- Outer cover at the drive end of a belt lane. The same piece serves both sides of two lanes.
- Datum: drum axis, X along the lane; heights from the belt's top. The axis is 48 mm down.
- It lies on a side rail that begins at X 75. M6 clamp screws pass at (100, −40) and (115, −116).
- On the motor's side, a 25 mm shaft comes through at the axis.
- On one side, the gear motor's torque arm is held by an M8 screw 84 mm below the axis: 54 Nm peak.
- On the other, an open-backed button housing, X 3 to 203, heights −130 to −8, has M5 screws at (10, −111) and (196, −27). Its leads pass at X 63, between −20 and −67.
- A guard strip's M6 screw is at (−75, −75).
- Must not rise above the belt. 160 a year.

The torque arm decides the thickness: 54 Nm over 84 mm is 643 N across one M8 screw. In 6 mm of S235 that screw has nearly five turns of thread, and the M5 housing screws have seven. Flat plate can carry every other interface too, so the cover is laser cut, drilled, tapped and powder coated, with no bends.

It runs from X −100 to 205 and from the belt's height down to −148. That closes the housing's open back and leaves 12 mm of steel below the M8 thread. The two free corners at the lane's end are rounded to 30 mm.

The shaft gets a 30 mm hole, 2.5 mm clear all round. An 18 mm wide slot lets the leads in at either height. Drilling both sides' holes in every plate gives one part number for all four places.

CAD program (CadQuery, mm):

```python
"""Head cover."""

import cadquery as cq

SIDES = -1, 1
CLEAR = {3: 3.4, 4: 4.5, 5: 5.5, 6: 6.6, 8: 9, 10: 11}
RAIL_H = 150
BELT_T = 3
DRUM_D = 90
HEAD_X = -405
DRUM_Z = -BELT_T - DRUM_D / 2
RAIL_X = (-330, 1490)
ROLLER_D = 40
GROOVE_Z = (-40, -2 * BELT_T - DRUM_D - ROLLER_D / 2)
COVER_T = 6
THROUGH_BOLTS = [(25, GROOVE_Z[0]), (40, GROOVE_Z[1])]  # from the rail's end, height
JOURNAL_D = 25
TIE_X = -480
TIE_W = 50
HOUSING_END = 14
INNER_HOUSING = (200, 122, 58)
INNER_AT = (-302, -69)
INNER_GROOVES = (42, -42)
STOP_WIRE_Z = -67
WIRE_Z = -20
WIRE_SLOT = (-342, 18)
ARM_L = 84


def head_bolts(bolts):
    return [(RAIL_X[0] + x - HEAD_X, z) for x, z in bolts]


def housing_screws(size, grooves):
    return [(s * (size[0] - HOUSING_END) / 2, v) for s, v in zip(SIDES, (grooves[-1], grooves[0]))]


left = TIE_X - TIE_W / 2 - HEAD_X
right = INNER_AT[0] + INNER_HOUSING[0] / 2 + 2 - HEAD_X
bottom = 2 - RAIL_H

plate = (
    cq.Workplane("XZ")
    .moveTo((left + right) / 2, bottom / 2)
    .rect(right - left, -bottom)
    .pushPoints([(0, DRUM_Z)])
    .circle((JOURNAL_D + 5) / 2)
    .pushPoints(head_bolts(THROUGH_BOLTS) + [(TIE_X - HEAD_X, -RAIL_H / 2)])
    .circle(CLEAR[6] / 2)
    .pushPoints([(0, DRUM_Z - ARM_L)])
    .circle(8 / 2)
    .pushPoints([(INNER_AT[0] + u - HEAD_X, INNER_AT[1] + v) for u, v in housing_screws(INNER_HOUSING, INNER_GROOVES)])
    .circle(5 / 2)
    .pushPoints([(WIRE_SLOT[0] - HEAD_X, (WIRE_Z + STOP_WIRE_Z) / 2)])
    .slot2D(WIRE_Z - STOP_WIRE_Z + WIRE_SLOT[1], WIRE_SLOT[1], 90)
    .extrude(COVER_T / 2, both=True)
    .edges("|Y")
    .edges("<X")
    .fillet(30)
)

result = plate
```
